- Closes the four fold joints of a palm-sized quadcopter from above and carries its video board.
- Datum: floor under the rotors' middle, z up. Pivots at (±15.7, ±17.5).
- Frame: a 3 mm boss on each pivot, top at z 20.9, takes a 1.4 x 5 screw with a 2.3 mm head. Lower lugs, 7.8 wide and turned 32° from x toward nose or tail, end 4.6 beyond the pivot; their top is z 18.1.
- Arms: 4.2 wide, 5.6 across at the pivot, top at z 20.3. They open to 22.5° from square and fold 88° to the waist, and need a stop at both ends. Two 0.5 mm motor leads from each arm run round the boss and through the lug's root to the flight board.
- Below: flight board to x ±9.2, top z 18.9; barometer foam 5 x 5 at (5.2, 5.6), top z 21.2.
- Above: video board 13 x 20, 2 high, on 1 mm tape; canopy ceiling z 26.5 at the middle.
- Worst landing: 25 N upward on a foot, 14.4 from its pivot.
- 300,000 a year.

A foot pushed up levers its upper lug upward, so four separate caps would each rely on one small screw. I join them in a single ABS moulding.

The middle is a tray 16 x 30 mm and 1 mm thick, its underside at z 21.2 on the barometer foam. A rail 1.2 mm wide runs along each edge up to z 22.9 and ties the front lug to the rear one. The video board's tape lies between the rails, and the board's underside 0.3 mm higher than their tops.

Each lug has a socket 0.6 mm deep and 3.04 mm across, which drops over the boss and locates the deck. The screw clamps 1 mm of plastic on the boss top, with its head sunk in a recess. The jaw stays open toward the waist. Its closed side, toward nose or tail, is the arm's open stop. On the waist side the lug's wall begins about 2.5 mm inward of the pivot, and its end is the folded stop.

Lugs this thick would sink, so they are cored from below. The core half of the mould forms jaws, sockets and hollows in one straight draw.

The model, in FreeCAD:

```python
"""Deck."""

import math
import FreeCAD as App
import Part
from FreeCAD import Vector

PIVOT_X, PIVOT_Y = 15.7, 17.5
ARM_OPEN = 22.5  # degrees from square, toward nose or tail
FOLD = 88  # degrees toward the waist
SEAM = 18.1  # the upper lugs stand on the lower ones
DRAFT = 1
PLAY = 0.1  # on each side of a moulded fit
WALL = 0.9  # ABS fills no thinner
LUG_ANGLE, LUG_W, LUG_TIP, LUG_ROOT = 32, 7.8, 4.6, 13
LUG_TOP = 23.1
LUG_INNER_X = 7.8  # where the upper lugs meet the tray
BOSS_D = 3
BOSS_NEST = 0.6
DECK_Z, DECK_T, DECK_HALF, DECK_RAIL = 21.2, 1, 15, 1.2
SCREW_CLEAR = 1.6
SCREW_HEAD = 2.3
PIVOT_HEAD_Z = 21.9
ARM_W = 4.2
ARM_LOW = 16.5
ARM_HIGH = 20.3
JAW_LOW = ARM_LOW - PLAY  # the play lies under the arm: a sprung tongue in its floor holds it up against the upper jaw, the way thrust and landing push it
EYE_R = 2.8
BOARD_HALF = 9.2
Z_AXIS = Vector(0, 0, 1)


def polar(r, degrees):
    return r * math.cos(math.radians(degrees)), r * math.sin(math.radians(degrees))


def post(d, z0, z1, draft=0.5):
    """A round boss or core pin that is d across at z0 and narrows toward z1."""
    tip = d - 2 * abs(z1 - z0) * math.tan(math.radians(draft))
    return Part.makeCone(d / 2, tip / 2, abs(z1 - z0), Vector(0, 0, z0), Vector(0, 0, z1 - z0))


def turned(outline):
    """A solid of revolution about z from (r, z) corners."""
    points = [Vector(r, 0, z) for r, z in outline]
    section = Part.Face(Part.makePolygon(points + points[:1]))
    return section.revolve(Vector(0, 0, 0), Z_AXIS, 360)


LUG = App.Placement(Vector(PIVOT_X, PIVOT_Y, 0), App.Rotation(Z_AXIS, LUG_ANGLE))


def lug_plan(z, grow=0.0):
    x0, x1, y = -LUG_ROOT - grow, LUG_TIP + grow, LUG_W / 2 + grow
    r = 3.3 + grow
    k = r * (1 - math.sqrt(0.5))
    a, b = Vector(x0, -y, z), Vector(x1 - r, -y, z)
    c, d = Vector(x1, r - y, z), Vector(x1, y - r, z)
    e, f = Vector(x1 - r, y, z), Vector(x0, y, z)
    return Part.Wire([
        Part.LineSegment(a, b).toShape(),
        Part.Arc(b, Vector(x1 - k, k - y, z), c).toShape(),
        Part.LineSegment(c, d).toShape(),
        Part.Arc(d, Vector(x1 - k, y - k, z), e).toShape(),
        Part.LineSegment(e, f).toShape(),
        Part.LineSegment(f, a).toShape(),
    ])


def swing_room():
    """What the arm sweeps between its two stops, and the way of the leads into the body."""
    opened = ARM_OPEN - LUG_ANGLE
    height = ARM_HIGH - JAW_LOW
    r = EYE_R + PLAY
    a, b = Vector(-LUG_ROOT - 1, -r, JAW_LOW), Vector(0, -r, JAW_LOW)
    c, d = Vector(0, r, JAW_LOW), Vector(-LUG_ROOT - 1, r, JAW_LOW)
    eye = Part.Wire([
        Part.LineSegment(a, b).toShape(),
        Part.Arc(b, Vector(r, 0, JAW_LOW), c).toShape(),
        Part.LineSegment(c, d).toShape(),
        Part.LineSegment(d, a).toShape(),
    ])
    room = Part.Face(eye).extrude(Vector(0, 0, height))
    arms = [
        Part.makeBox(9, ARM_W, height, Vector(0, -ARM_W / 2, JAW_LOW)).rotated(Vector(0, 0, 0), Z_AXIS, angle)
        for angle in (opened, opened - FOLD)
    ]
    corners = [(0, 0), polar(9, opened - FOLD), polar(9, opened - FOLD / 2), polar(9, opened), (0, 0)]
    sector = Part.Face(Part.makePolygon([Vector(x, y, JAW_LOW) for x, y in corners]))
    return room.multiFuse(arms + [sector.extrude(Vector(0, 0, height))]).removeSplitter()


def lug_core():
    """An upper lug is cored from below, up to the tray at its root and up to its skin further out."""
    height = LUG_TOP - WALL - 0.3 - ARM_HIGH
    x1 = -EYE_R + 0.4
    x0 = x1 - LUG_ROOT
    sections = []
    for z, inset in ((ARM_HIGH, 0), (ARM_HIGH + height, height * math.tan(math.radians(DRAFT)))):
        y = EYE_R - inset
        sections.append(Part.makePolygon([
            Vector(x0 + inset, -y, z),
            Vector(x1 - inset, -y, z),
            Vector(x1 - inset, y, z),
            Vector(x0 + inset, y, z),
            Vector(x0 + inset, -y, z),
        ]))
    core = Part.makeLoft(sections, True, True)
    tray = Part.makeBox(20, 40, 3, Vector(LUG_INNER_X + WALL - 20, PIVOT_Y - 20, DECK_Z))
    return core.cut(tray.transformed(LUG.inverse().toMatrix()))


def rounded_box(length, width, height, radius, centre):
    """A box centred on its base point, with rounded upright edges."""
    box = Part.makeBox(length, width, height, centre - Vector(length / 2, width / 2, 0))
    upright = [e for e in box.Edges if abs(e.Vertexes[0].Z - e.Vertexes[1].Z) > height / 2]
    return box.makeFillet(radius, upright)


lug_height = LUG_TOP - SEAM + 1
lug = Part.makeLoft(
    [lug_plan(SEAM), lug_plan(SEAM + lug_height, -lug_height * math.tan(math.radians(DRAFT)))], True, True
)
back = Part.BSplineCurve()
back.interpolate([
    Vector(-LUG_ROOT - 1, 0, LUG_TOP),
    Vector(-5, 0, LUG_TOP - 0.1),
    Vector(0, 0, LUG_TOP - 0.35),
    Vector(3, 0, LUG_TOP - 0.9),
    Vector(LUG_TIP + 0.5, 0, LUG_TOP - 1.7),
])
below = Part.makePolygon([
    Vector(LUG_TIP + 0.5, 0, LUG_TOP - 1.7),
    Vector(LUG_TIP + 0.5, 0, SEAM - 1),
    Vector(-LUG_ROOT - 1, 0, SEAM - 1),
    Vector(-LUG_ROOT - 1, 0, LUG_TOP),
])
profile = Part.Face(Part.Wire([back.toShape()] + below.Edges))
lug = lug.common(profile.extrude(Vector(0, LUG_W, 0)).fuse(profile.extrude(Vector(0, -LUG_W, 0))))
# the rim of the top, without its root end and the seam along its middle
rim = [
    e for e in lug.Edges
    if e.BoundBox.ZMin > SEAM + 1 and e.CenterOfMass.x > 1 - LUG_ROOT and abs(e.CenterOfMass.y) > 0.1
]
lug = lug.makeFillet(1.1, rim)
lug = lug.cut(swing_room())
nest = BOSS_D / 2 + 0.02  # socket for the pivot boss
lug = lug.cut(turned([(0, ARM_HIGH), (nest + 0.15, ARM_HIGH), (nest, ARM_HIGH + 0.15), (nest, ARM_HIGH + BOSS_NEST), (0, ARM_HIGH + BOSS_NEST)]))
lug = lug.cut(post(SCREW_HEAD + 0.6, LUG_TOP + 1, PIVOT_HEAD_Z, DRAFT))
lug = lug.cut(Part.makeCylinder(SCREW_CLEAR / 2, LUG_TOP))
lug = lug.cut(lug_core())

lug = lug.transformed(LUG.toMatrix())
lug = lug.common(Part.makeBox(30, 60, 20, Vector(LUG_INNER_X, -30, 10)))
lug = lug.cut(Part.makeBox(2 * BOARD_HALF + 1, 60, 4, Vector(-BOARD_HALF - 0.5, -30, ARM_HIGH - 4)))  # clear of the flight board
left = lug.mirror(Vector(0, 0, 0), Vector(1, 0, 0))
lugs = [lug, left] + [s.mirror(Vector(0, 0, 0), Vector(0, 1, 0)) for s in (lug, left)]

# tray for the video board
tray_w = 2 * LUG_INNER_X + 0.4
tray = Part.makeBox(tray_w, 2 * DECK_HALF, DECK_T, Vector(-tray_w / 2, -DECK_HALF, DECK_Z))
for y in (-DECK_HALF, DECK_HALF):
    tray = tray.cut(rounded_box(8, 5, DECK_T, 1.5, Vector(0, y, DECK_Z)))
for y in (-5, 5):
    tray = tray.cut(rounded_box(5, 8, DECK_T, 1.5, Vector(0, y, DECK_Z)))

# a rail along each edge ties the front lug to the rear one
rails = [
    Part.makeBox(DECK_RAIL, 2 * DECK_HALF, LUG_TOP - 0.2 - DECK_Z, Vector(x, -DECK_HALF, DECK_Z))
    for x in (-tray_w / 2, tray_w / 2 - DECK_RAIL)
]

result = tray.multiFuse(lugs + rails).removeSplitter()
Part.show(result)
```
